Two angular contact bearings, 19 mm outside, carry a lead screw's thrust in an aluminium gear case, and this part holds them down against up to 610 N. The upper bearing's face is the datum: the case floor lies 2.0 mm above it, and a 27.5 mm gear turns 0.5 mm above the floor. The gear's 9.5 mm hub passes through to the inner ring, which must turn freely. Sideways the case walls stand 17 mm from the screw's axis. Fore and aft a cable duct opens 15.1 mm away on one side, with two 6 mm screw-head bores beside it, 14.7 mm from the axis. Sixty a year are wanted.

Only 2 mm is free under the floor, so the retainer is a flat 2 mm plate let in flush. Stainless 304 sheet is stiff for that thickness and needs no coating; it is laser-cut, then drilled and countersunk.

A 16 mm bore leaves a 1.5 mm wide ring bearing on the outer race and clears the gear's hub well. Two lobes hold the screws, 12.3 mm to each side. They lie across the case because the duct takes the room in the other direction, and they reach 16.6 mm, just inside the walls.

Each M3 screw takes 305 N. The heads are countersunk, since the gear turns 0.5 mm above. The countersink leaves 0.9 mm of metal to the bore and to the lobe's edge. How far the plate bends between its two screws at 610 N is to be tested.

CAD program (build123d, mm):

```python
"""Bearing retainer."""

import math
from functools import cache
from build123d import *

M3_HOLE = 3.4
M3_SINK = 6.8
RETAINER_T, RETAINER_R, RETAINER_BORE, RETAINER_LOBE = 2, 10.5, 16, 4.3
RETAINER_SCREWS = [(0, 12.3), (0, -12.3)]


def polar(r, degrees, about=(0, 0)):
    return about[0] + r * math.cos(math.radians(degrees)), about[1] + r * math.sin(math.radians(degrees))


def heading(a, b):
    return math.degrees(math.atan2(b[1] - a[1], b[0] - a[0]))


UP, DOWN = (Align.CENTER, Align.CENTER, Align.MIN), (Align.CENTER, Align.CENTER, Align.MAX)


def disc(d, z0, z1, at=((0, 0),), mode=Mode.ADD):
    """Upright cylinders from z0 to z1."""
    with Locations(*[(x, y, min(z0, z1)) for x, y in at]):
        Cylinder(d / 2, abs(z1 - z0), align=UP, mode=mode)


def bore(d, z0, z1, at=((0, 0),)):
    disc(d, z0, z1, at, Mode.SUBTRACT)


def countersink(z, at):
    with Locations(*[(x, y, z) for x, y in at]):
        Cone(0, M3_SINK / 2, M3_SINK / 2, align=DOWN, mode=Mode.SUBTRACT)


def layer(sketch, z0, z1, mode=Mode.ADD):
    extrude(Plane.XY.offset(z0) * sketch, amount=z1 - z0, dir=(0, 0, 1), mode=mode)


@cache
def retainer_outline(grow=0.0):
    r, lobe, reach = RETAINER_R + grow, RETAINER_LOBE + grow, math.hypot(*RETAINER_SCREWS[0])
    turn, spread = heading((0, 0), RETAINER_SCREWS[0]), math.degrees(math.acos((r - lobe) / reach))
    with BuildSketch() as outline:
        with BuildLine():
            for at, a in zip(RETAINER_SCREWS, (turn, turn + 180)):
                Line(polar(r, a - spread), polar(lobe, a - spread, at))
                ThreePointArc(*[polar(lobe, a + k * spread, at) for k in (-1, 0, 1)])
                Line(polar(lobe, a + spread, at), polar(r, a + spread))
                ThreePointArc(polar(r, a + spread), polar(r, a + 90), polar(r, a + 180 - spread))
        make_face()
    return outline.sketch


with BuildPart() as retainer:
    layer(retainer_outline(), 0, RETAINER_T)
    bore(RETAINER_BORE, 0, RETAINER_T)
    bore(M3_HOLE, 0, RETAINER_T, RETAINER_SCREWS)
    countersink(RETAINER_T, RETAINER_SCREWS)

result = retainer.part
```
